We need a guard round the front of a scabbling head, to stop chips and to back the brush skirt inside it. It fixes to the edge of a 20 mm sole plate whose top is 110 mm above the floor. That edge runs straight for 172 mm each side of centre, then slants back to a point 292 mm out and 108 mm further back, where it meets the inner face of a leg. The front corners have a 4 mm radius.

M6 threads sit at mid-height in the edge: two at 95 mm each side of centre, and one on each slant, 22 mm from the corner. A suction nozzle screws on over the front pair and lies flat against the guard. Its side sheets pass back underneath, up to 37.5 mm above the floor. Outside each slant a caster swivels about an upright axis 334 mm out from centre and 58 mm behind the front edge; its wheels sweep a radius of 61.4 mm, up to 76 mm above the floor. Five a year.

One strip of 3 mm S235 does it, laser-cut and folded twice by 42 degrees to follow the sole plate. One piece leaves no seam at the corners for dust to blow through, and folding needs no special tool for five a year. The steel is painted.

The strip is 72 mm high: from the sole plate's top down to 38 mm above the floor, 0.5 mm over the nozzle's side sheets. The folds have an inside radius of 3, less than the plate's 4, so the strip beds flat on all three faces.

Its ends stop 6 mm short of the slants' rear corners, and so stay 2.5 mm inside the legs' inner faces. They clear the casters' sweep by only 1 mm, so the slants must bed flat on the plate, and the strip can be no thicker. The four holes are 6.6 for the M6 screws, and the front pair's screws also hold the nozzle.

CAD program (FreeCAD, mm):

```python
"""Shroud. Folded about its own x axis, which points up in the head from 74 mm above the floor.
y runs across from the head's centre and z to the rear; the sole plate's front edge lies at z = -886."""

import FreeCAD as App
import Part
from FreeCAD import Vector

X = Vector(1, 0, 0)
Z = Vector(0, 0, 1)
SIDES = (1, -1)
CLEAR = {3: 3.4, 5: 5.5, 6: 6.6, 8: 9, 10: 11, 12: 13.5}
LEG_X = 292
SOLE_Z, SOLE_T, SOLE_FRONT, SOLE_HALF, SOLE_KNEE = 90, 20, -886, 172, -778
SOLE_TOP = SOLE_Z + SOLE_T
SHROUD_T = 3
SHROUD_Z = 38
NOZZLE_SCREW_X = 95


def rod(point, way, d, length):
    return Part.makeCylinder(d / 2, length, point, way)


def folded(line, t, r, half):
    """Sheet of thickness t, bent about x with inner radius r along its inner line; half: its half width."""
    outer = inset(line, -t)
    outline = Part.makePolygon(line + outer[::-1] + [line[0]])
    outline.translate(X * -half)
    sheet = Part.Face(outline).extrude(X * (2 * half))
    for corners, radius in ((line[1:-1], r), (outer[1:-1], r + t)):
        bends = [e for e in sheet.Edges if any(e.CenterOfMass.distanceToPoint(c) < 0.01 for c in corners)]
        sheet = sheet.makeFillet(radius, bends)
    return sheet


def inset(line, by):
    """A polyline moved to its left."""
    ways = [(b - a).normalize() for a, b in zip(line, line[1:])]
    lefts = [X.cross(w) for w in (ways[0], *ways, ways[-1])]
    return [p + (u + v) * (by / (1 + u.dot(v))) for p, u, v in zip(line, lefts, lefts[1:])]


SOLE_LINE = [Vector(0, SOLE_HALF, SOLE_FRONT), Vector(0, LEG_X, SOLE_KNEE)]
SLANT = (SOLE_LINE[1] - SOLE_LINE[0]).normalize()
SLANT_OUT = SLANT.cross(X)
SOLE_MID = SOLE_Z + SOLE_T / 2

end = SOLE_LINE[1] - SLANT * 6
line = [Vector(0, -end.y, end.z), Vector(0, -SOLE_HALF, SOLE_FRONT), SOLE_LINE[0], end]
middle = (SHROUD_Z + SOLE_TOP) / 2
shroud = folded(line, SHROUD_T, SHROUD_T, (SOLE_TOP - SHROUD_Z) / 2)

screw = SOLE_LINE[0] + SLANT * 22
holes = []
for s in SIDES:
    holes.append(rod(Vector(SOLE_MID - middle, s * NOZZLE_SCREW_X, SOLE_FRONT), -Z, CLEAR[6], 2 * SHROUD_T))
    holes.append(rod(Vector(SOLE_MID - middle, s * screw.y, screw.z), Vector(0, s * SLANT_OUT.y, SLANT_OUT.z), CLEAR[6], 2 * SHROUD_T))

result = shroud.cut(holes)
Part.show(result)
```
